- Top half of a benchtop cell counter's housing; 800 a year. Wiped with ethanol, light-tight.
- Datum: drum centre; x down the sloping seam to the user, y along the drum, z square to the seam.
- Lower shell: radius 95, y −251 to 129. Seam at z 0, stepping up to z 27 behind x −115; a 3 mm lip enters from below.
- Four M4 screws from below at x ±75, y −195 and 80, clamp a chassis whose top is z 19.
- Measuring head, x −34 to 58, y ±11, up to z 90, needs a 2 mm gasket gap. Its deck passes z 76 at x 0, falling 9° forward.
- Lid pivots at x −31.5, z 107.5, on 4 mm pressed pins, y ±22.5 to ±32. Raised, it leans on this shell and takes 20 N, 168 mm out.
- Films 0.2 thick lie flush at z 80.5. Key at (15, 80); its board hangs at z 70.5. A status lamp on that board shines out at (−3, 80), through a clear film 10 across and 0.2 thick, stuck under the right film.
- Rear sockets, from z 27 up: 13 x 12 at y −9, 10 x 12 at y 10.

The shape joins a drum, a tower, a sloping well and hinge lugs, and it must wipe clean, so I mould it in one piece of ABS. It is pulled square to the seam, with 3 mm walls and 1° of draft on the tower's sides. Only the lugs and their pin holes need side cores.

At the seam the inner half of the wall is cut back 3 mm, so the lower shell's lip enters behind a 1.5 mm skirt and blocks light. Four 9.5 mm bosses reach down to the chassis and clamp it; each has a 5 mm hole, 8 deep, for a heat-set M4 insert.

The well's floor follows the head's 9° deck, so spills run forward. The lugs are 9.5 mm wide and cored from below, to avoid a thick lump that would sink. With the raised lid knocked at 20 N I estimate 15 MPa in them, to be tested. Under the key a dish 22 mm across lets the film bend.

The part in CadQuery (millimetres):

```python
"""Upper shell."""

from math import copysign, cos, radians, sin, sqrt, tan
import cadquery as cq

SLOPE = 30  # of seam and panels
DRUM_R, BASE_DROP, FLAT_Z = 95, 82, 80.5
LEFT_END, RIGHT_END, DOME_R, DOME_LEAN = -251, 129, 400, 8
WALL, DRAFT, EDGE_R, TOWER_EDGE_R = 3, 1, 4, 3
COLLAR_HALF, COLLAR_DRAFT = 47.5, 15
TOWER_HALF, TOWER_TAPER, TOWER_LEAN = 37, 2.7, 6
TOWER_BACK, TOWER_FRONT, CROWN_Z, SHOULDER_BACK, SHOULDER_FRONT = -124, -39.5, 114, 99, 109
TOWER_KNEE_Z, TOWER_FOOT = -41, (-88, -63)
STEP_FOOT, STEP_HEAD, STEP_Z = -99, -115, 27
SEAM_GAP = 0.5
LIP_H = 3
LEDGE_Z, LEDGE_R, BROW = 94.7, 8, (5, 3)
WELL_HALF, WELL_BACK, WELL_Z, WELL_SLOPE, WELL_DRAFT, WELL_R = 23, -17, 76, 9, 6, 5
GASKET_GAP = 2
PANEL_HALF, PANEL_T, PANEL_IN, PANEL_BOW, LEFT_PANEL, RIGHT_PANEL = 48, 0.2, 48.5, 3, -233, 111
POST_X = 75
POST_YS = (-195, -90, 80)
POST_Z = 16
BOSS_D, INSERT_D, INSERT_L = 9.5, 5, 8  # the hole for the stock heat-set insert, whose knurl melts into the boss
KEY = (15, 80)
STATUS = (-3, 80)
KEY_DISH_D, KEY_HOLE, KEY_PLAY, PANE_D = 22, 8, 0.3, 10
KEY_BOSSES, KEY_BOSS_D, KEY_PILOT, SWITCH_H, KEY_TRAVEL = [(KEY[0], KEY[1] + s * 13) for s in (-1, 1)], 6, 2.3, 9.5, 0.25
KEY_DISH_H = KEY_PLAY + KEY_TRAVEL  # the film, bare of adhesive here, meets the dish as the switch bottoms
KEY_BOARD_Z = FLAT_Z - PANEL_T - KEY_PLAY - SWITCH_H
PIVOT = (-31.5, 107.5)
LID_HALF = 35.5
LUG_R, LUG_IN, LUG_OUT, LUG_BACK, LUG_TOE = 4, 22.5, 32, 0.8, 9
PIN_D = 4
SHEET_T = 3
CHASSIS_TOP = POST_Z + SHEET_T
SOCKETS = {"USB": (-9, 13, 12), "DC": (10, 10, 12)}  # USB 2.0 type B and 5.5 x 2.1 barrel: y, width and height of each notch
AXIS_Z = 57
FIXTURE_BACK = -34
FIXTURE_FRONT = 58
FIXTURE_HALF = 11
NOSE_TOP = 33
POSTS = [(s * POST_X, y) for y in POST_YS for s in (-1, 1)]
CASE_POSTS = POSTS[:2] + POSTS[4:]


def slope(degrees):
    return tan(radians(degrees))


def polar(r, degrees):
    return r * cos(radians(degrees)), r * sin(radians(degrees))


def place_at(points, z, shape):
    """Copies of a shape at points of one level"""
    return cq.Workplane("XY", origin=(0, 0, z)).pushPoints(points).eachpoint(lambda loc: shape.moved(loc))


def drum(side, inset):
    r = DRUM_R - inset
    flat, turn = (FLAT_Z - inset, 0) if side > 0 else (BASE_DROP - inset, 180 + SLOPE)
    chord = sqrt(r**2 - flat**2)
    length = 10 - LEFT_END
    body = (
        cq.Workplane("XZ", origin=(0, length, 0))
        .transformed(rotate=(0, 0, turn))
        .moveTo(-chord, flat)
        .threePointArc((0, -r), (chord, flat))
        .close()
        .extrude(2 * length)
        .edges("|Y")
        .fillet(EDGE_R - inset)
    )
    for centre in (LEFT_END + DOME_R, RIGHT_END - DOME_R):
        body = body.intersect(cq.Workplane("XY", origin=(0, centre, -side * DOME_LEAN)).sphere(DOME_R - inset))
    return body.faces("%SPHERE").edges().fillet(EDGE_R - inset)


def collar(inset):
    """The full-round band between the two flats."""
    low, high = (COLLAR_HALF - inset + (FLAT_Z - z) * slope(COLLAR_DRAFT) for z in (-100, 100))
    band = (
        cq.Workplane("YZ", origin=(-100, 0, 0))
        .polyline([(-low, -100), (low, -100), (high, 100), (-high, 100)])
        .close()
        .extrude(200)
    )
    body = cq.Workplane("XZ", origin=(0, 3 * COLLAR_HALF, 0)).circle(DRUM_R - inset).extrude(6 * COLLAR_HALF).intersect(band)
    if inset < TOWER_EDGE_R:
        body = body.edges("%ELLIPSE").fillet(TOWER_EDGE_R - inset)
    return body.intersect(cq.Workplane("XY", origin=(0, 0, FLAT_Z - 10)).rect(300, 300).extrude(50))


def tower(side, inset):
    back = lambda z: (TOWER_BACK + inset + side * (z - STEP_Z) * slope(TOWER_LEAN), z)
    half = lambda x, z: TOWER_HALF - inset - side * z * slope(DRAFT) + (side < 0) * (x - STEP_FOOT) * slope(TOWER_TAPER)
    front, ledge, top, foot = TOWER_FRONT - inset, LEDGE_Z - inset, CROWN_Z + 5, TOWER_FOOT[1] + inset
    sections = []
    for x in (TOWER_BACK - 2, 0):
        shoulder = SHOULDER_BACK - inset + (x - back(SHOULDER_BACK)[0]) * (SHOULDER_FRONT - SHOULDER_BACK) / (front - back(SHOULDER_BACK)[0])
        shoulder = min(shoulder, CROWN_Z - inset - 1)
        a, b = half(x, shoulder), half(x, foot - 5)
        sections.append(
            cq.Workplane("YZ", origin=(x, 0, 0))
            .moveTo(-a, shoulder)
            .threePointArc((0, CROWN_Z - inset), (a, shoulder))
            .lineTo(b, foot - 5)
            .lineTo(-b, foot - 5)
            .close()
            .val()
        )
    if side > 0:
        points = [back(-5), (-2, -5), (-2, ledge), (front, ledge), (front, top), back(top)]
    else:
        points = [back(STEP_Z + 10), back(TOWER_KNEE_Z + inset / 2), (TOWER_FOOT[0] + inset / 3, foot), (-2, foot), (-2, STEP_Z + 10)]
    sheet = cq.Workplane("XZ", origin=(0, 2 * TOWER_HALF, 0))
    outline = sheet.polyline(points).close().extrude(4 * TOWER_HALF)
    if side > 0:
        outline = outline.edges(cq.selectors.NearestToPointSelector((front, 0, ledge))).fillet(LEDGE_R + inset)
    body = cq.Workplane(obj=cq.Solid.makeLoft(sections, True)).intersect(outline)
    if inset < TOWER_EDGE_R:
        low, high = (0, top) if side > 0 else (foot - 1, STEP_Z + 5)
        body = (
            body.edges()
            .filter(lambda e: e.Center().x < front - 1 and low < e.Center().z < high)
            .fillet(TOWER_EDGE_R - inset)
        )
    if side > 0:
        # the brow lets the open lid lean on the crown; its blend is a chamfer
        run, drop = (size * (1 - inset / (2 * WALL)) for size in BROW)
        brow = (
            cq.Workplane("XZ", origin=(front, 2 * TOWER_HALF, CROWN_Z - inset))
            .polyline([(-1.2 * run, 0.2 * drop), (0.2 * run, -1.2 * drop), (0.2 * run, 0.2 * drop)])
            .close()
            .extrude(4 * TOWER_HALF)
        )
        body = body.cut(brow)
    return body


def well(inset):
    """The loading well under the lid, whose floor slopes to the front"""
    sections = []
    for rise in (-25, 25):
        grow = inset + rise * slope(WELL_DRAFT)
        back, front, half, z = WELL_BACK - grow, DRUM_R + 20 + grow, WELL_HALF + grow, WELL_Z + rise
        sections.append(cq.Wire.makePolygon([(back, -half, z), (front, -half, z), (front, half, z), (back, half, z)], close=True))
    across, up = polar(1, WELL_SLOPE)
    floor = cq.Plane(origin=(0, 0, WELL_Z - inset), xDir=(across, 0, -up), normal=(up, 0, across))
    return (
        cq.Workplane(obj=cq.Solid.makeLoft(sections, True))
        .intersect(cq.Workplane(floor).rect(500, 200).extrude(100))
        .edges()
        .filter(lambda e: e.Center().x < DRUM_R and e.Center().z < LEDGE_Z)
        .fillet(WELL_R + inset)
    )


def skin(side, inset=0):
    body = drum(side, inset).union(tower(side, inset))
    if side > 0:
        body = body.union(collar(inset)).cut(well(inset))
    return body


def below_seam(rise=0):
    """All that lies under the stepped seam."""
    return (
        cq.Workplane("XZ", origin=(rise / 2, 400, rise))
        .polyline([(-300, STEP_Z), (-300, -200), (300, -200), (300, 0), (STEP_FOOT, 0), (STEP_HEAD, STEP_Z)])
        .close()
        .extrude(800)
    )


def seam_faces(solid):
    return (
        solid.intersect(below_seam())
        .faces("%PLANE")
        .filter(lambda f: f.normalAt().z > 0.4 and f.Center().z > -0.1)
        .vals()
    )


def panel_recess(end, grow=0):
    half, inner, outer = PANEL_HALF + grow, copysign(PANEL_IN - grow, end), end + copysign(grow, end)
    return (
        cq.Workplane("XY", origin=(0, 0, FLAT_Z - PANEL_T))
        .moveTo(half, outer)
        .lineTo(half, inner)
        .lineTo(-half, inner)
        .lineTo(-half, outer)
        .threePointArc((0, outer + copysign(PANEL_BOW, end)), (half, outer))
        .close()
        .extrude(1)
        .edges("|Z")
        .fillet(0.5 + grow)
    )


LUG_FACE = cq.Plane(origin=(PIVOT[0], -LUG_IN, LEDGE_Z), xDir=(1, 0, 0), normal=(0, -1, -slope(DRAFT)))


def lugs():
    """The hinge's lugs; the open lid's knuckle lies under their eyes"""
    sections = []
    foot = LEDGE_Z - PIVOT[1] - 1
    for y, inset in ((LUG_IN - 0.1, 0), (LUG_OUT, (LUG_OUT - LUG_IN + 0.1) * slope(0.6))):
        r, back, toe, blend = LUG_R - inset, LUG_BACK + inset, LUG_TOE - inset, 1 + inset
        brow = polar(r, 30)
        # centre of the blend between the eye and the lug's back
        cx = back - blend
        cy = -sqrt((r + blend) ** 2 - cx**2)
        dx, dy = polar(blend, 45)
        sections.append(
            cq.Workplane("XZ", origin=(PIVOT[0], -y, PIVOT[1]))
            .moveTo(*brow)
            .threePointArc((-r, 0), (cx * r / (r + blend), cy * r / (r + blend)))
            .threePointArc((cx + dx, cy + dy), (back, cy))
            .lineTo(back, foot)
            .lineTo(toe, foot)
            .lineTo(toe, brow[1] - (toe - brow[0]) * slope(60))
            .close()
            .val()
        )
    lug = (
        cq.Workplane(obj=cq.Solid.makeLoft(sections, True))
        .cut(cq.Workplane(LUG_FACE).rect(60, 60).extrude(-5))
        .cut(cq.Workplane("XZ", origin=(PIVOT[0], 0, PIVOT[1])).circle(PIN_D / 2).extrude(LID_HALF))
    )
    return lug.union(lug.mirror("XZ"))


def upper_outside():
    body = skin(1)
    for end in (LEFT_PANEL, RIGHT_PANEL):
        body = body.cut(panel_recess(end, 0.2))
    for place, d, depth in ((KEY, KEY_DISH_D, KEY_DISH_H), (STATUS, PANE_D + 0.6, PANEL_T)):
        body = body.cut(cq.Workplane("XY", origin=(*place, FLAT_Z - PANEL_T)).circle(d / 2).extrude(-depth))
    return body.union(lugs())


boss = cq.Solid.makeCone(BOSS_D / 2, BOSS_D / 2 + 0.9, 50).cut(cq.Solid.makeCone(INSERT_D / 2, INSERT_D / 2 - 0.9, 50))
key_boss = cq.Solid.makeCone(KEY_BOSS_D / 2, KEY_BOSS_D / 2 + 0.15, 9)
inside = (
    skin(1, WALL)
    .cut(place_at(CASE_POSTS, CHASSIS_TOP, boss))
    .cut(place_at(KEY_BOSSES, KEY_BOARD_Z, key_boss))
)

shell = upper_outside().cut(below_seam(SEAM_GAP)).cut(inside)
lip = [cq.Solid.extrudeLinear(f, cq.Vector(0, 0, LIP_H + SEAM_GAP)) for f in seam_faces(skin(-1, WALL / 2))]
shell = shell.cut(cq.Workplane("XY").newObject(lip))
shell = shell.cut(cq.Workplane("XY", origin=(0, 0, CHASSIS_TOP)).pushPoints(CASE_POSTS).circle(INSERT_D / 2).extrude(INSERT_L))
shell = shell.cut(cq.Workplane("XY", origin=(0, 0, KEY_BOARD_Z)).pushPoints(KEY_BOSSES).circle(KEY_PILOT / 2).extrude(7.2))
for place, r in ((KEY, KEY_HOLE / 2), (STATUS, 3)):
    shell = shell.cut(cq.Workplane("XY", origin=(*place, FLAT_Z - WALL - 1)).circle(r).extrude(WALL + 2, taper=DRAFT))

# window for the fixture and its gasket
gap = GASKET_GAP - 0.2  # its draft adds the rest
length, width = FIXTURE_FRONT - FIXTURE_BACK + 2 * gap, 2 * (FIXTURE_HALF + gap)
spread = 2 * 35 * slope(0.6)
window = (
    cq.Workplane("XY", origin=((FIXTURE_BACK + FIXTURE_FRONT) / 2, 0, AXIS_Z + NOSE_TOP + GASKET_GAP))
    .rect(length, width)
    .workplane(offset=-35)
    .rect(length + spread, width + spread)
    .loft(ruled=True)
)
shell = shell.cut(window)

for y, width, height in SOCKETS.values():
    notch = cq.Workplane("XY", origin=(TOWER_BACK, y, STEP_Z)).rect(20, width + 0.4).extrude(height + 1, taper=DRAFT)
    shell = shell.cut(notch)

# the lugs are cored
cores = [(PIVOT[0] + (LUG_BACK + LUG_TOE) / 2, s * (LUG_IN + LUG_OUT) / 2) for s in (-1, 1)]
shell = shell.cut(place_at(cores, LEDGE_Z - WALL - 1, cq.Solid.makeCone(2.3, 1.5, 10.5)))

result = shell
```
